- A prosthetic finger is screwed to a frame through a rubber layer that lets it give slightly. This part keeps each screw tight while the rubber stays springy.
- Datum: rear face of the frame's wall.
- Wall: 3.8 mm thick, with a 3.3 mm hole.
- In front of the wall: rubber, 1 mm thick when free, to be squeezed by about a tenth. Then comes the finger bracket's flat metal back.
- Screw: M2 with a 3.8 mm head, entered from the rear.
- Load: 8 N at the fingertip gives 0.71 N m at the wall. Shared by two screws 6.5 mm apart, this is about 110 N on one.
- Eight per hand: 1,600 a year.

If the screw clamped the rubber directly, it would either crush it or loosen as it relaxed. So the screw clamps a metal sleeve against the bracket, and the sleeve's flange only retains the wall.

The length under the flange is 3.8 + 0.9 = 4.7 mm, which leaves the 1 mm rubber at 0.9 mm. The 3.2 mm body slides in the 3.3 mm hole, so the finger can move a little on its rubber. The bore is 2.2 mm for M2.

The flange is 5 mm across. Over the 3.3 mm hole it has 11 mm² of bearing area, so 110 N gives about 10 MPa on the wall. It is 0.8 mm thick. Stainless steel 303 suits the 0.5 mm wall of the sleeve and cuts freely. The part is drilled and turned in one chucking.

The part in CadQuery (millimetres):

```python
"""Mount spacer."""

import cadquery as cq

CLEAR = {1.6: 1.7, 2: 2.2, 2.2: 2.4, 2.5: 2.7}
SPACER_D = 3.2
MOUNT_FLANGE_D = 5
MOUNT_FLANGE_T = 0.8
WALL_T = 3.8
MOUNT_GAP = 0.9

bore = CLEAR[2]

# The underside of its flange lies on z = 0.
result = (
    cq.Workplane("XY")
    .circle(MOUNT_FLANGE_D / 2)
    .extrude(MOUNT_FLANGE_T)
    .faces("<Z")
    .workplane()
    .circle(SPACER_D / 2)
    .extrude(WALL_T + MOUNT_GAP)
    .faces("<Z")
    .workplane()
    .hole(bore)
)
```
